A dial indicator's plunger slides through the wall of its round case. This part guides its upper end and stops it both ways.

Distances are from the case's axis, along the plunger:

- The aluminium wall runs from 22.5 to 27.5 mm and has a 6.5 mm hole.
- The plunger is hardened steel, 4.46 mm in diameter, and runs dry.
- In its outer rest position, a 7 mm cap on the plunger must land at 31 mm.
- A cross pin, 1.5 mm in diameter and 8 mm long, lies parallel to the case's axis and then has its own axis at 10.95 mm. It must stop the plunger after 10 to 11 mm of travel, without touching the case.
- A careless push puts 50 N on that stop, directed outward.

Oil mist and fine dust are present. 10,000 a year.

The stops fix both ends of this bush. Its outer face lies at 31 mm for the cap. The inner face lies at 22.2 mm, 0.3 mm proud of the case's bore, so the pin meets the bush and not the softer aluminium. Travel is 22.2 - 0.75 - 10.95 = 10.5 mm.

I turn it from stainless 420, which resists rust and suits a dry slide. The bore is reamed to 4.5 mm, 0.04 mm over the plunger. Pressing in will close it by roughly 0.01 mm, so some play remains.

The seat is 6.53 mm, an interference of 0.03 mm. The press fit alone must hold the outward 50 N; I estimate that it holds over 1 kN. A short lead at the inner end starts it straight.

Outside the case the bush grows to 8 mm. That shoulder sets its depth and gives the cap a full landing.

The model, in OpenSCAD:

```openscad
// Top guide.

$fn = 96;

PRESS = 0.03;  // interference of pressed metal seats
CASE_D = 55;
STEM_D = 8;
TOP_END = 31;
STEM_SEAT = 6.5;
SEAT_L = 5.3;
STEM_IN = CASE_D / 2 - SEAT_L;
PLUNGER_D = 4.5;

function bush_outline(end, bevel) =
    let (seat = (STEM_SEAT + PRESS) / 2)
    [
        [seat - 0.2, STEM_IN],
        [seat, STEM_IN + 0.5],
        [seat, CASE_D / 2],
        [STEM_D / 2, CASE_D / 2],
        [STEM_D / 2, end - bevel],
        [STEM_D / 2 - bevel, end]
    ];

TOP_GUIDE = bush_outline(TOP_END, 0.2);

module bush(outline, bore) {
    rotate_extrude()
        polygon(concat(
            [[bore / 2, outline[0][1]]],
            outline,
            [[bore / 2, outline[len(outline) - 1][1]]]
        ));
}

bush(TOP_GUIDE, PLUNGER_D);
```
